Please design the upper cover of a spraying drone's hub. It keeps sun, spray and rinse water off the electronics and carries no flight load.

Datum: hub centre at the arms' height, z up, nose towards −y. The lower shell meets you at z = 0. Its outline has corners at (±41, ±140), (±99, ±107), (±114, ±56) and (±146, ±34), rounded 4 mm. A lip stands 2 mm above that rim, its outer face 1.2 to 1.3 mm inside the outline.

Six arms leave at 60° steps from +x, through 44 mm round collars centred on z = 0. Screws of 2.9 mm come up through the lower shell at (±20, ±121), whose supports end at z = 30. Electronics and leads reach z = 57 near the centre.

A camera housing sits on the nose, centred at z = 10. It needs a 12 mm cable hole 4 mm above that centre, and two 3.2 mm screw holes at x = ±16, 8 mm above it. We need 3,000 a year.

The cover stands in sun all season, so I use ASA, which keeps its colour and toughness outdoors. It is injection moulded, drawn straight up, with 2° on the side walls.

A 2.2 mm wall is enough for a piece that carries only itself and the camera housing. The broad roof would drum if it were flat, so it is folded into long creases. They peak at 73 mm and leave room over the leads.

At the rim a rebate leaves a skirt about 1 mm thick outside the lower shell's lip, so water running down the wall drips off outside. Six half-round arches of 44.4 mm clear the 44 mm collars by 0.2 mm all round.

Four towers come down to z = 30 with tapered pilot holes for the screws. No screw head shows on top or lets water in. The camera's three holes are drilled afterwards, because they lie across the mould's draw.

The model, in FreeCAD:

```python
"""Canopy."""

import math
import FreeCAD as App
import Part
from FreeCAD import Vector

ARMS = 6
HUB_PLAN = [(41, -140), (99, -107), (114, -56), (146, -34)]  # one quarter: nose, arm face, recess, side face
HUB_CORNER = 4
SHELL_WALL = 2.2
SHELL_DRAFT = 2
SHELL_LIP = 2
NOSE_Y = HUB_PLAN[0][1]
ROOF_CREASES = [(0, 67, 0, -28), (60, 73, -20, -30), (71, 55, -19, -16), (98, 46, -22, -8), (103, 36, -22, -4), (170, 25, 0, 0)]  # x, z amidships, and their change to the nose
TAIL_DROP = 1.1  # the roof falls faster to the tail
SHELL_TOWERS = [(x, y) for y in (-121, 121) for x in (-20, 20)]
TOWER_TOP = 30
NOSE_Z = 10
NOSE_SCREWS = [(-16, 8), (16, 8)]
COLLAR_D, COLLAR_FROM = 44, 137
X = Vector(1, 0, 0)
Y = Vector(0, 1, 0)
Z = Vector(0, 0, 1)


def tan(angle):
    return math.tan(math.radians(angle))


def quartered(quarter):
    """An anticlockwise outline from its quarter at +x, -y."""
    half = quarter + [(x, -y) for x, y in reversed(quarter)]
    return half + [(-x, y) for x, y in reversed(half)]


def inset(points, by):
    """An anticlockwise polygon with each side moved inward."""
    moved = []
    for before, here, after in zip(points[-1:] + points, points, points[1:] + points[:1]):
        a, b = (Z.cross(Vector(*q) - Vector(*p)).normalize() for p, q in ((before, here), (here, after)))
        corner = Vector(*here) + (a + b) * (by / (1 + a.dot(b)))
        moved.append((corner.x, corner.y))
    return moved


def level(z):
    return App.Placement(Vector(0, 0, z), App.Rotation())


def outline(points, place, r=0):
    """A wire of one polygon, with corners of radius r."""
    corners = []
    for before, here, after in zip(points[-1:] + points, points, points[1:] + points[:1]):
        p = Vector(*here)
        a = (Vector(*before) - p).normalize()
        b = (Vector(*after) - p).normalize()
        half = a.getAngle(b) / 2
        reach = r / math.tan(half)
        middle = p + (a + b).normalize() * (r / math.sin(half) - r) if r else p
        corners.append((p + a * reach, middle, p + b * reach))
    edges = []
    for (start, middle, end), following in zip(corners, corners[1:] + corners[:1]):
        if r:
            edges.append(Part.Arc(start, middle, end).toShape())
        edges.append(Part.LineSegment(end, following[0]).toShape())
    wire = Part.Wire(edges)
    wire.Placement = place
    return wire


def pin(at, along, d, length, draft=0):
    """A round boss or hole from a point; it narrows by its draft."""
    r = d / 2
    if draft:
        return Part.makeCone(r, r - length * tan(draft), length, at, along)
    return Part.makeCylinder(r, length, at, along)


NOSE_FACE = App.Placement(Vector(0, NOSE_Y + NOSE_Z * tan(SHELL_DRAFT), NOSE_Z), App.Rotation(X, 90 - SHELL_DRAFT))
NOSE_INWARD = NOSE_FACE.Rotation.multVec(Vector(0, 0, -1))
CANOPY_HOLES = [pin(NOSE_FACE.multVec(Vector(x, y, 0)), NOSE_INWARD, d, 4) for x, y, d in [(0, 4, 12), *((*at, 3.2) for at in NOSE_SCREWS)]]


def hub_walls(rows):
    """The hub's plan, lofted through (height, inset) rows."""
    return Part.makeLoft([outline(inset(quartered(HUB_PLAN), by), level(z), HUB_CORNER) for z, by in rows], True, True)


def canopy_body(wall=0.0):
    """The ribbed dome, less a wall."""
    sections = []
    for y in range(-160, 161, 80):
        arch = (y / NOSE_Y) ** 2 * (1 + (TAIL_DROP - 1) * y / 160)
        half = [(x + dx * arch, z + dz * arch) for x, z, dx, dz in ROOF_CREASES] + [(ROOF_CREASES[-1][0], -20)]
        points = half[::-1] + [(-x, z) for x, z in half[1:]]
        upright = App.Placement(Vector(0, y, 0), App.Rotation(X, 90))
        sections.append(outline(inset(points, wall * (1 + 0.08 * arch)), upright))
    walls = hub_walls([(z, wall + z * tan(SHELL_DRAFT)) for z in (-1 if wall else 0, 80)])
    return walls.common(Part.makeLoft(sections, True, False, False, 8))


ARM_OPENINGS = []
for k in range(ARMS):
    opening = Part.makeCylinder((COLLAR_D + 0.4) / 2, 30)
    outward = App.Placement(Vector(COLLAR_FROM - 7, 0, 0), App.Rotation(Y, 90))
    opening.Placement = App.Placement(Vector(), App.Rotation(Z, 360 * k / ARMS)) * outward
    ARM_OPENINGS.append(opening)
drilled = True

tower_limit = canopy_body(SHELL_WALL / 2)
towers = [pin(Vector(x, y, TOWER_TOP), Z, 5.8, 30, -0.7).common(tower_limit) for x, y in SHELL_TOWERS]
canopy = canopy_body().cut(canopy_body(SHELL_WALL))
for tower in towers:
    canopy = canopy.fuse(tower)
canopy = canopy.cut(hub_walls([(-1, 1), (SHELL_LIP + 0.2, 1.15)]))  # rebate for the lower shell's lip
for x, y in SHELL_TOWERS:
    canopy = canopy.cut(pin(Vector(x, y, TOWER_TOP), Z, 2.45, 15, 0.6))
for hole in ARM_OPENINGS:
    canopy = canopy.cut(hole)
if drilled:
    for hole in CANOPY_HOLES:
        canopy = canopy.cut(hole)

result = canopy
Part.show(result)
```
